A small robot's hand grips a 44 mm table tennis ball between a moving jaw and a fixed one, and this part is both the forearm and the fixed jaw. Measure from the elbow axis toward the claw axis, 64 mm away and parallel. A servo on each axis has its tail toward the other; its pads are 47 mm over both faces, with holes for 2 mm screws 16.5 mm from its axis on the centre line, and 23 mm from it, 6.5 mm either side. The upper arm's fork, of 1 mm sheet and also 47.2 mm inside, turns on the elbow axis, 80° each way from straight; it is 21 mm wide, and its end is rounded 10.5 mm from that axis. Discs 20 mm across turn on the claw axis and stand out through the plane of the pads. The ball rests on the claw servo's nose, its centre 32 mm beyond the claw axis and 4.5 mm toward the moving jaw, which touches it 101° round from the outward direction and presses with up to 23 N. Make 6,000 a year.

One piece of sheet does both jobs, which saves a joint in the line of the grip. It is 1 mm 5052 aluminium, blanked and pierced in a compound die and bent on the brake, 47.2 mm inside.

The two flanges are screwed to the pads of both servos, which tie them together along the forearm. To reach the ball they must pass the turning discs, so each has a 21 mm hole round the claw axis, 0.5 mm clear, with a ring at least 2.5 mm wide left outside it.

The only web is the jaw itself. It touches the ball 66° round from the outward direction. With the other jaw at 101° the contacts are 167° apart on the outer side, so the squeeze pushes the ball back onto the servo's nose. The web is 16 mm long and runs 4 mm past the point of contact. The flanges pass either side of the ball, 1.6 mm clear.

The model, in CadQuery:

```python
"""Forearm bracket."""

import math
import cadquery as cq

FOREARM = 64
HORN_FACE = 23.5
PAD_NOSE_HOLE, PAD_PAIR_X, PAD_PAIR_Y = 16.5, 23, 6.5
PAD_PAIR = [(PAD_PAIR_X, -PAD_PAIR_Y), (PAD_PAIR_X, PAD_PAIR_Y)]
PAD_HOLES = [(PAD_NOSE_HOLE, 0), *PAD_PAIR]
CLEARANCE = 2.3
SHEET, BEND_R = 1, 1
FORK_PLAY = 0.2  # a fork slips over its servo; one that is bent tight rides up the lead-ins and springs open
FORK = 2 * HORN_FACE + FORK_PLAY
FORK_OUT = FORK / 2 + SHEET
END_R = 10.5
NOSE_X, NOSE_Y, NOSE_END = 13.2, 3, 20  # the pointed end that lets the upper arm's fork swing past
RING_R, RING_HOLE = 13, 21  # the forearm round the claw's horn
BALL_D, BALL_AT = 44, (32, -4.5)  # from the claw's axis; the webs close past its middle, and seat it on the servo's nose
FIXED_GRIP, FIXED_WEB = 66, (-12, 4)  # the way in which the fixed jaw's web lies from the ball's middle, and its ends from where it touches the ball


def polar(r, degrees):
    return r * math.cos(math.radians(degrees)), r * math.sin(math.radians(degrees))


def outline(plane, *corners):
    """A closed outline on a plane through corners (x, y) or (x, y, radius)."""
    points = [cq.Vector(*c[:2]) for c in corners]
    sketch, last = cq.Workplane(plane), None
    for k, corner in enumerate(corners):
        p, radius = points[k], corner[2] if len(corner) > 2 else 0
        a = (points[k - 1] - p).normalized()
        b = (points[(k + 1) % len(points)] - p).normalized()
        half = a.getAngle(b) / 2
        start, end = p + a * (radius / math.tan(half)), p + b * (radius / math.tan(half))
        if last is None:
            sketch = sketch.moveTo(start.x, start.y)
        elif (start - last).Length > 1e-6:
            sketch = sketch.lineTo(start.x, start.y)
        if radius:
            middle = p + (a + b).normalized() * (radius * (1 / math.sin(half) - 1))
            sketch = sketch.threePointArc((middle.x, middle.y), (end.x, end.y))
        last = end
    return sketch.close()


def channel(corners, a, b):
    """Two flanges, FORK apart, and the web that is bent from their edge a to b; the flange lies to the left of that edge."""
    a, b = cq.Vector(*a), cq.Vector(*b)
    along = (b - a).normalized()
    across = cq.Plane(origin=a, xDir=(along.y, -along.x, 0), normal=along * -1)
    inner, outer, r, t = FORK / 2, FORK_OUT, BEND_R, SHEET
    web = outline(
        across,
        (0, -outer), (r + t, -outer, r + t), (r + t, outer, r + t), (0, outer),
        (0, inner), (r, inner, r), (r, -inner, r), (0, -inner),
    ).extrude(-(b - a).Length)
    flange = outline(cq.Plane(origin=(0, 0, inner)), *corners).extrude(t)
    return web.union(flange).union(flange.mirror("XY"))


NOSE_CORNERS = [(NOSE_X, NOSE_Y, 2), (NOSE_X, -NOSE_Y, 2), (NOSE_END, -END_R, 3)]


def jaw_web(grip, ends, axis_x, r=BEND_R):
    """The edge from which a jaw's web is bent, so that the web lies on the ball."""
    touch = cq.Vector(axis_x + BALL_AT[0], BALL_AT[1]) + cq.Vector(*polar(BALL_D / 2 - r, grip))
    along = cq.Vector(*polar(1, grip % 180 - 90))
    return [(touch + along * end).toTuple()[:2] for end in ends]


def make_forearm_bracket():
    """Holds the elbow and claw servos, and ends in the fixed jaw."""
    heel, toe = jaw_web(FIXED_GRIP, FIXED_WEB, FOREARM)
    inner = [(-16, -END_R, 20), (-7, -RING_R, 15), (RING_R, -RING_R, RING_R), (RING_R, 2.5, 6), (22, 9, 14), (35, 8, 12), (44, 2, 1.5), (47, 7.5, 5)]
    outer = [(20, 20.5, 20), (0, RING_R + 0.5, 30), (-20, END_R, 40)]

    def shifted(corners):
        return [(FOREARM + x, y, r) for x, y, r in corners]

    corners = [(NOSE_END, END_R, 3), *NOSE_CORNERS, *shifted(inner), toe, heel, *shifted(outer)]
    return (
        channel(corners, toe, heel)
        .faces(">Z").workplane(origin=(0, 0, 0))
        .pushPoints(PAD_HOLES + [(FOREARM - x, y) for x, y in PAD_HOLES])
        .hole(CLEARANCE)
        .faces(">Z").workplane(origin=(0, 0, 0))
        .pushPoints([(FOREARM, 0)])
        .hole(RING_HOLE)
    )


result = make_forearm_bracket()
```
